Near the front of a small sumo robot a downward sensor watches for the ring's white border. Its holder also has to back the thin front wall when an opponent rams it. Datum: x right from the middle, y back from the wall's front, z up from the steel floor; mm.

- Sensor board 12.7 x 7.6 x 0.8, centre (25.2, 7.2), eye 2.9 x 3.6 hanging 1.7 below it; eye's face at z -0.5
- Board's screw hole at x 29.4, solder joints at x 20.1
- Floor: holes of 5 at (19, 7.2) and (36.5, 7.2), M2 thread at (29.4, 7.2), window for the eye
- Wall: rear face y 1.5, foot at z 0.5; it has light openings at x 21.5 to 41.5, z 5.5 to 15.5
- Neighbours: sensor blocks up to x 15.5, and from x 32 behind y 10; post from x 41.6
- 400 N rearward on the wall at x 31.5, z 2
- Stray light kept off the eye
- 200 a year

I make one block do three jobs: seat the board, stop the wall and shade the eye. Printed PA12 powder suits its pocket and pegs without tooling, and it is dyed black.

The board lies in a pocket on a 1.2 mm floor, which puts the eye's face at z -0.5. A shallow relief takes the solder joints, and the screw passes through board and holder together.

The block's front touches the wall from x 16 to 41.3. With its top edge bevelled 0.7 mm to lead the wall in, it bears over 2.8 mm of height: 400 / (25.3 × 2.8) = 5.6 MPa. Two 4.7 mm pegs pass the blow to the floor. The outer one takes about 71%, or 16 MPa in shear, but its 1.1 mm of straight length is pressed at 286 / (4.7 × 1.1) = 55 MPa, at or above the plastic's strength, so this needs a ram test.

A screen 1 mm thick and 16.5 mm high stands behind the light openings.

CAD program (FreeCAD, mm):

```python
"""Right sensor holder."""

import FreeCAD as App
import Part
from FreeCAD import Vector

SHEET = 1.5
M2_CLEAR = 2.4
PRINT_PLAY = 0.2
LEAD_IN = 0.3
PEG_HOLE, PEG_PLAY, PEG_L = 5, 0.3, 1.4  # two pegs locate the holder in the steel floor
WINDOW_W = 32
SENSOR_L = 31
SIDE_SENSOR_Y = 25.5
EDGE_X, EDGE_Y = 25.2, 7.2
EDGE_L = 12.7
EDGE_W = 7.6
EDGE_HOLE_X = 4.2
EDGE_PADS_X = -5.1
EDGE_WINDOW = (4.2, 5.4)
HOLDER_END, HOLDER_H, HOLDER_FLOOR, HOLDER_RIM = 41.3, 4, 1.2, 1
HOLDER_PEGS = [(19, EDGE_Y), (36.5, EDGE_Y)]
SOLDER_ROOM = (2, 0.4)
SHADE_L, SHADE_H, SHADE_GAP = 21, 16.5, 0.7  # keeps light from the wall's openings off the sensor


def peg():
    """Hangs from z = 0 into a hole of the steel floor."""
    stub = Part.makeCylinder((PEG_HOLE - PEG_PLAY) / 2, PEG_L, Vector(0, 0, -PEG_L))
    rim = [e for e in stub.Edges if e.CenterOfMass.z < -PEG_L + 0.01]
    return stub.makeChamfer(LEAD_IN, rim)


def centred_box(length, width, height, x, y, z):
    """Centred on x and y, stands on z."""
    return Part.makeBox(length, width, height, Vector(x - length / 2, y - width / 2, z))


inner, stub = WINDOW_W / 2, peg()
pocket_l, pocket_w = EDGE_L + 2 * PRINT_PLAY, EDGE_W + 2 * PRINT_PLAY

corner = Vector(inner, SHEET, 0)
holder = Part.makeBox(HOLDER_END - inner, SIDE_SENSOR_Y - SENSOR_L / 2 - PRINT_PLAY - SHEET, HOLDER_H, corner)
holder = holder.fuse(
    Part.makeBox(EDGE_X + pocket_l / 2 - inner, EDGE_Y + pocket_w / 2 + HOLDER_RIM - SHEET, HOLDER_H, corner)
).removeSplitter()
foot = [e for e in holder.Edges if e.CenterOfMass.y < SHEET + 0.01 and e.CenterOfMass.z > HOLDER_H - 0.01]
holder = holder.makeChamfer(SHADE_GAP, foot)  # leads the wall's foot in
holder = holder.fuse(
    Part.makeBox(SHADE_L, HOLDER_RIM, SHADE_H, Vector(HOLDER_END - SHADE_L, SHEET + SHADE_GAP, 0))
).removeSplitter()

pocket = centred_box(pocket_l, pocket_w, HOLDER_H, EDGE_X, EDGE_Y, HOLDER_FLOOR)
window = centred_box(*EDGE_WINDOW, HOLDER_FLOOR, EDGE_X, EDGE_Y, 0)
screw_hole = Part.makeCylinder(M2_CLEAR / 2, HOLDER_FLOOR, Vector(EDGE_X + EDGE_HOLE_X, EDGE_Y, 0))
solder_room = centred_box(
    SOLDER_ROOM[0], EDGE_W, SOLDER_ROOM[1], EDGE_X + EDGE_PADS_X, EDGE_Y, HOLDER_FLOOR - SOLDER_ROOM[1]
)
for tool in (pocket, window, screw_hole, solder_room):
    holder = holder.cut(tool)

holder = holder.multiFuse([stub.translated(Vector(x, y, 0)) for x, y in HOLDER_PEGS])

result = holder.removeSplitter()
Part.show(result)
```
